Where a 25 mm tow pin leaves the roof of an automated vehicle, the opening needs a trim flange that also keeps a wiper in place. Datum: the pin's axis, and z from the roof's upper face.

- The pin is 24.98 mm in diameter. Lowered, its tip stands at z = 4.5, and it should then lie nearly flush.
- A felt wiper, 24 × 33 × 5 mm, stands on a plate at z = -1.9 and comes up through a 33.4 mm hole in the roof.
- Six M5 threads in that plate lie on a 62 mm circle, the first at 30°. The screws have 9.5 mm heads.
- A separate bearing below guides the pin, so the flange must not touch it.
- Carts pass 25 mm above the roof.
- Dust, hands and damp cleaning cloths reach it.
- 30 are needed a year.

Flushness sets the height: a 5 mm flange stands 0.5 mm above the lowered pin. With screw heads it stays under 8 mm, far below a passing cart.

The wiper needs a pocket. A recess of 33 mm diameter and 3 mm depth is bored from below. With the 1.9 mm under it, that leaves 4.9 mm for 5 mm of felt, so the ring is lightly squeezed and stays put. The 2 mm lip above it covers the felt.

The bore is 25.4 mm, 0.2 mm clear of the pin all round once the flange is centred. That keeps larger dirt out without guiding the pin. The screws don't centre it: in their 5.5 mm holes the flange can shift 0.25 mm, and so touch the pin. It is therefore fitted with the pin raised and one turn of 0.15 mm foil between pin and bore, which is drawn out when all six screws are tight.

An outside diameter of 80 mm leaves metal around the screw heads and hides the hole in the roof. The outer and bore edges have 0.5 mm chamfers for the hands that touch them.

Round and carrying no load, the piece is turned from 304 bar and then drilled. Stainless steel stands damp cloths without a coating that screw heads would chip.

CAD program (build123d, mm):

```python
"""Pin flange."""

import math
from build123d import *

UP = Rot(0, 0, 0)
CLEAR = {3: 3.4, 4: 4.5, 5: 5.5, 6: 6.6, 8: 9}  # ISO 273 medium
LENGTH = 1300
FLANGE_D, FLANGE_T, FLANGE_CIRCLE, FLANGE_BORE = 80, 5, 62, 25.4
WIPER = (33, 3)


def circle_of(d, count, first=0):
    return [(d / 2 * math.cos(a), d / 2 * math.sin(a)) for a in (math.radians(first + 360 * k / count) for k in range(count))]


FLANGE_SCREWS = circle_of(FLANGE_CIRCLE, 6, 30)


def holes(d, spots, way=UP, depth=LENGTH):
    with Locations(*[Pos(*p) * way for p in spots]):
        Hole(d / 2, depth)


def half_section(*corners):
    """What a round piece is revolved from: corners as (diameter, z), or (diameter, z, chamfer)."""
    with BuildSketch(Plane.XZ) as sketch:
        Polygon(*[(c[0] / 2, c[1]) for c in corners], align=None)
        for d, z, size in (c for c in corners if len(c) == 3):
            chamfer(sketch.vertices().sort_by_distance((d / 2, z, 0))[0], size)
    return sketch.sketch


with BuildPart() as part:
    revolve(half_section((WIPER[0], 0), (FLANGE_D, 0), (FLANGE_D, FLANGE_T, 0.5), (FLANGE_BORE, FLANGE_T, 0.5), (FLANGE_BORE, WIPER[1]), (WIPER[0], WIPER[1])))
    holes(CLEAR[5], FLANGE_SCREWS)

result = part.part
```
